Needed, 100,000 a year: the last intermediate gear of a small greased servo train, turning at up to 152 rpm on a fixed 2.5 mm steel pin. Heights count from the gear deck. The pin stands in a 4.8 mm boss with its face at 1.7 mm, and the cover is at 10.3 mm; a 9-tooth pinion of module 0.5 drives the gear at 10.75 mm centres from 0.25 to 3.95 mm, and it drives a 24-tooth wheel of module 0.8 at 13.2 mm centres from 4.3 to 10.05 mm. Teeth are 25°, and both mates are PBT-GF30. At stall the gear takes 66 N on the driven side and 146 N on the driving side, along the pitch circles.

The centres fix the teeth: 34 below and 9 above. The driven teeth are the worst. 66 / (3.7 × 0.5) is 36 MPa, and with a form factor near 3.5 the root sees about 125 MPa. PPS-GF40 bears some 190, enough to give some tooth thickness away to the weaker PBT mates on both sides. It also avoids running PBT on PBT.

The wheel sits as low as the deck allows. Its underside is hollowed to 5.5 mm across, so it drops over the pin's boss and the boss costs no height. That leaves the full 5.75 mm above for the pinion, which carries the larger force.

Both faces of the wheel are recessed by 0.8 mm, which evens the moulded walls. The bore is cored, drilled and reamed to 0.03 mm of play, because tilt on the pin would load the teeth at one end.

CAD program (CadQuery, mm):

```python
"""Fourth gear, centred on its pin. Here z counts from the back of the case, and the gear deck is at z = 20.8."""

from math import acos, atan, cos, degrees, hypot, pi, radians, sin, tan
import cadquery as cq

DEPTH = 34
DRAFT = 1
FLOOR_R = 0.35
RECESS_DEPTH = 1.8
REAMED_PLAY = 0.03
END_PLAY = 0.1  # at each end of a gear
WALL_GAP, WHEEL_GAP = END_PLAY + 0.15, 2 * END_PLAY + 0.15  # a wheel's face to the case, and to the next wheel


class Mesh:
    def __init__(self, module, pinion, wheel, shift, stout, addendum, base, face, backlash=0.04):
        self.module = module
        self.pinion = pinion
        self.wheel = wheel
        self.shift = shift  # the pinion's, in modules; the wheel has as much the other way
        self.stout = stout  # likewise, tooth thickness given to the weaker resin
        self.addendum = addendum  # the pinion's; the wheel's is one module
        self.base = base  # height of the wheel's underside
        self.face = face
        self.backlash = backlash

    @property
    def pinion_d(self):
        return self.module * (self.pinion + 2 * (self.addendum + self.shift))

    @property
    def top(self):
        return self.base + self.face


def toward(point, radius, angle):
    return point[0] + radius * cos(radians(angle)), point[1] + radius * sin(radians(angle))


DECK_TOP = 20.8
HORN_FLOOR = DEPTH - RECESS_DEPTH - 1.1
GEAR_TOP = HORN_FLOOR - WALL_GAP
MESH_4 = Mesh(0.5, 9, 34, 0.4, 0.1, 0.95, DECK_TOP + WALL_GAP, 3.7)
UPPER_BASE = MESH_4.top + WHEEL_GAP  # the underside of the wheel that this gear drives
MESH_5 = Mesh(0.8, 9, 24, 0.2, -0.1, 0.9, UPPER_BASE, GEAR_TOP - UPPER_BASE)
PRESSURE_ANGLE, TIP_CLEARANCE = 25, 0.1
FLANK_DEPTH = 0.7  # modules under the pitch line, where the root's round begins
WEB_RECESS = 0.8


class Pin:
    def __init__(self, d, seat, boss_d, play):
        self.d = d
        self.seat = seat  # the face of its boss, which its gear runs on
        self.boss_d = boss_d
        self.play = play

    @property
    def bore(self):
        return self.d + self.play

    @property
    def hub_base(self):
        return self.seat + END_PLAY


FOURTH_PIN = Pin(2.5, 22.5, 4.8, REAMED_PLAY)
HUB_TOP = HORN_FLOOR - END_PLAY


def level(z):
    return cq.Workplane("XY", origin=(0, 0, z))


def revolved(*points):
    """A profile of (radius, z) points, revolved about z."""
    return cq.Workplane("XZ").polyline(points).close().revolve(360, (0, 0, 0), (0, 1, 0))


def gear_outline(z, module, count, shift, stout, addendum, mate_addendum, backlash):
    """Involute teeth, each flank two arcs, with one round from flank to flank; the first tooth points along x."""
    alpha, pitch, step = radians(PRESSURE_ANGLE), module * count / 2, 360 / count
    base, tip = pitch * cos(alpha), pitch + module * (addendum + shift)
    thickness = module * (pi / 2 + 2 * shift * tan(alpha) + stout) - backlash / 2
    half_at_base = thickness / (2 * pitch) + tan(alpha) - alpha
    foot_roll, tip_roll = (tan(acos(base / radius)) for radius in (max(base, pitch - module * (FLANK_DEPTH - shift)), tip))
    to_gap = foot_roll + pi / count - half_at_base
    root = min(base * (1 / cos(to_gap) - tan(to_gap) + foot_roll), pitch - module * (mate_addendum - shift) - TIP_CLEARANCE)

    def flank(middle, side):
        rolls = [foot_roll + (tip_roll - foot_roll) * share for share in (0, 0.3, 0.55, 0.8, 1)]
        return [toward((0, 0), base * hypot(1, roll), middle + side * degrees(half_at_base - roll + atan(roll))) for roll in rolls]

    outline = level(z).moveTo(*flank(0, -1)[0])
    for middle in (k * step for k in range(count)):
        points = [*flank(middle, -1), toward((0, 0), tip, middle), *reversed(flank(middle, 1)), toward((0, 0), root, middle + step / 2), flank(middle + step, -1)[0]]
        for k in range(1, len(points), 2):
            outline = outline.threePointArc(points[k], points[k + 1])
    return outline.close()


def pinion_outline(z, mesh):
    return gear_outline(z, mesh.module, mesh.pinion, mesh.shift, mesh.stout, mesh.addendum, 1, mesh.backlash)


def wheel_outline(mesh):
    return gear_outline(mesh.base, mesh.module, mesh.wheel, -mesh.shift, -mesh.stout, 1, mesh.addendum, mesh.backlash)


def web_cutter(z, depth, mesh, hub_d):
    """The ring between a wheel's hub and its rim, cut along z by depth, which may be negative, with drafted walls and a rounded floor."""
    inner, outer = hub_d / 2, mesh.module * (mesh.wheel / 2 - mesh.shift - 3.5)
    lean = abs(depth) * tan(radians(DRAFT))
    ring = revolved((inner, z), (outer, z), (outer - lean, z + depth), (inner + lean, z + depth))
    return ring.faces(">Z" if depth > 0 else "<Z").edges().fillet(FLOOR_R)


def gear_bore(pin, lead=0.15):
    """The pin's hole, with a lead-in, from the hub's base out through its top."""
    r, base = pin.bore / 2, pin.hub_base
    end = base + HORN_FLOOR - pin.seat
    return revolved((0, base), (r + lead, base), (r, base + lead), (r, end), (0, end))


pin, hollow_d = FOURTH_PIN, FOURTH_PIN.boss_d + 0.7
gear = (
    wheel_outline(MESH_4).extrude(MESH_4.face)
    .union(pinion_outline(MESH_4.top, MESH_5).extrude(MESH_5.top - MESH_4.top))
    .union(level(MESH_5.top).circle(pin.boss_d / 2).extrude(HUB_TOP - MESH_5.top))
)
for z, depth in ((MESH_4.base, WEB_RECESS), (MESH_4.top, -WEB_RECESS)):
    gear = gear.cut(web_cutter(z, depth, MESH_4, MESH_5.pinion_d + 0.6))
gear = gear.cut(level(MESH_4.base).circle(hollow_d / 2).extrude(pin.hub_base - MESH_4.base, taper=DRAFT))  # over the pin's boss
gear = gear.cut(gear_bore(pin))

result = gear
```
